A toy robot's silver helmet has a raised crest, and at the front of the crest sits a small black fitting with a mechanical look. It is decoration only.

Its seat is a flat floor cut into the crest, sloping down toward the face at 20 degrees. The seat is 8.4 mm wide between its side walls, closed at the back and open at the front, and about 14.6 mm long. It is shallow: the side walls are at most 0.6 mm high, and the step at the back is only about 0.1 mm. At the open front the crest drops 1.9 mm to the helmet. The helmet is painted ABS.

Stay within 3 mm of the seat floor, so that the fitting remains below the antenna tips. It may still be struck when the toy falls on its head, and children will try to pick it off. We make 100,000 toys a year, with one fitting each.

A low block suits a place that gets hit. It is 14 mm long, 8 mm wide and 2.4 mm high, inside the 3 mm limit. It has 0.2 mm of play to each side wall and to the back of the seat, and it ends about 0.4 mm short of the open front.

It is moulded in black ABS, which saves a second paint colour on the helmet and takes solvent cement. The cement bonds to bare ABS and not through paint, so the seat floor must be masked when the helmet is sprayed. The flat underside is both the parting face and the cement land.

The sides lean in by 4 degrees and the top edge has a 0.9 mm radius, so a fingernail finds little to pull on, and a knock slides off. The length follows from the same need: a 15 mm block would overhang the crest by about 0.6 mm at the front, above the 1.9 mm drop, and a nail could get under that lip and lift it. At 14 mm the front end stands on the seat floor. Three grooves run across the front half at a pitch of 2.2 mm, 0.8 mm deep. They give the mechanical look and widen upward, so the mould opens straight off them. At 2.4 mm the block is thin enough to be left solid.

The part in FreeCAD (millimetres):

```python
"""Crown."""

import math

import FreeCAD as App
import Part
from FreeCAD import Vector

CROWN_SIZE = (14, 8, 2.4)
CROWN_SHIFT = -0.5  # the seat runs from x = -7.7 to its open front at 6.9: the block starts 0.2 from the back and ends 0.4 short of the front


def outline(x, y, width, height, corner, z):
    """A rectangle with round corners, running anticlockwise."""
    x0, x1 = x - width / 2, x + width / 2
    y0, y1 = y - height / 2, y + height / 2
    up = Vector(0, 0, 1)
    return Part.Wire([
        Part.makeLine(Vector(x0 + corner, y0, z), Vector(x1 - corner, y0, z)),
        Part.makeCircle(corner, Vector(x1 - corner, y0 + corner, z), up, 270, 360),
        Part.makeLine(Vector(x1, y0 + corner, z), Vector(x1, y1 - corner, z)),
        Part.makeCircle(corner, Vector(x1 - corner, y1 - corner, z), up, 0, 90),
        Part.makeLine(Vector(x1 - corner, y1, z), Vector(x0 + corner, y1, z)),
        Part.makeCircle(corner, Vector(x0 + corner, y1 - corner, z), up, 90, 180),
        Part.makeLine(Vector(x0, y1 - corner, z), Vector(x0, y0 + corner, z)),
        Part.makeCircle(corner, Vector(x0 + corner, y0 + corner, z), up, 180, 270),
    ])


def pad(x, y, width, height, thickness, corner, edge, draft):
    """A drafted block on a rectangle, with round corners and a round top edge."""
    inset = thickness * math.tan(math.radians(draft))
    bottom = outline(x, y, width, height, corner, 0)
    top = outline(x, y, width - 2 * inset, height - 2 * inset, corner - inset, thickness)
    block = Part.makeLoft([bottom, top], True, True)
    return block.makeFillet(edge, [e for e in block.Edges if e.CenterOfMass.z > thickness - 0.01])


def prism(points, start, end):
    """A polygon of (x, z) points drawn straight through, from start to end along y."""
    corners = [Vector(x, start, z) for x, z in points]
    return Part.Face(Part.makePolygon(corners + corners[:1])).extrude(Vector(0, end - start, 0))


length, width, height = CROWN_SIZE
crown = pad(CROWN_SHIFT, 0, length, width, height, corner=1.2, edge=0.9, draft=4)
for x in (0.2, 2.4, 4.6):  # clear of the round front edge
    crown = crown.cut(prism([(x - 0.4, height - 0.8), (x + 0.4, height - 0.8), (x + 0.8, height + 0.2), (x - 0.8, height + 0.2)], -width, width))

result = crown
Part.show(result)
```
